Heavy battery leads cross the open space under a vehicle's frame and need holding up in pairs. This part hangs from the flat underside of a 100 mm wide steel beam and guides two leads side by side.

Taking the beam's underside as datum, both leads run level, 155 mm below it and 40 mm apart, square to the part. They are 14 mm thick in some places and 18 mm in others. Each passes through a standard rubber grommet for a 25 mm hole, 10 mm long with a 32 mm flange. Somebody will haul on the leads while laying them: take 200 N along their run. Spray reaches the part from below. Twenty pieces a year.

Two leads at a fixed height need no more than a plate with two holes. It is laser-cut from 10 mm S355, 80 x 195 mm, and its top edge is welded to the beam.

The 25 mm holes are 40 mm apart, so the 32 mm grommet flanges clear each other by 8 mm. They reach 36 mm from the middle, and the 80 mm width supports them fully. One hole size serves both leads; only the grommet's bore changes. Below the holes 27.5 mm of plate remains.

The pull of 200 N acts 155 mm below the weld: 31 N m over 80 x 10 mm gives 23 MPa. A 2 mm sheet would carry the leads' weight but bend under that pull, at 580 MPa.

The part in build123d (millimetres):

```python
"""Cable hanger, drawn flat about its middle: y points up, and the beam's underside lies at y = 97.5.

FRAME_TOP, BEAM_BOTTOM, LEAD_Z and TAB_Z are heights above the ground.
"""

from build123d import *

FRAME_TOP = 795
BEAM_H = 200
BEAM_BOTTOM = FRAME_TOP - BEAM_H
WAY_D = 25
TAB = (80, 195, 10)
TAB_PITCH = 40
LEAD_Z = 440
TAB_Z = BEAM_BOTTOM - TAB[1] / 2
TAB_WAYS = [(s * TAB_PITCH / 2, LEAD_Z - TAB_Z) for s in (-1, 1)]
size = TAB
bores = [(x, y, WAY_D) for x, y in TAB_WAYS]
radius = 0

with BuildPart() as part:
    with BuildSketch():
        RectangleRounded(*size[:2], radius) if radius else Rectangle(*size[:2])
        for x, y, d in bores:
            with Locations((x, y)):
                Circle(d / 2, mode=Mode.SUBTRACT)
    extrude(amount=size[2])

result = part.part
```
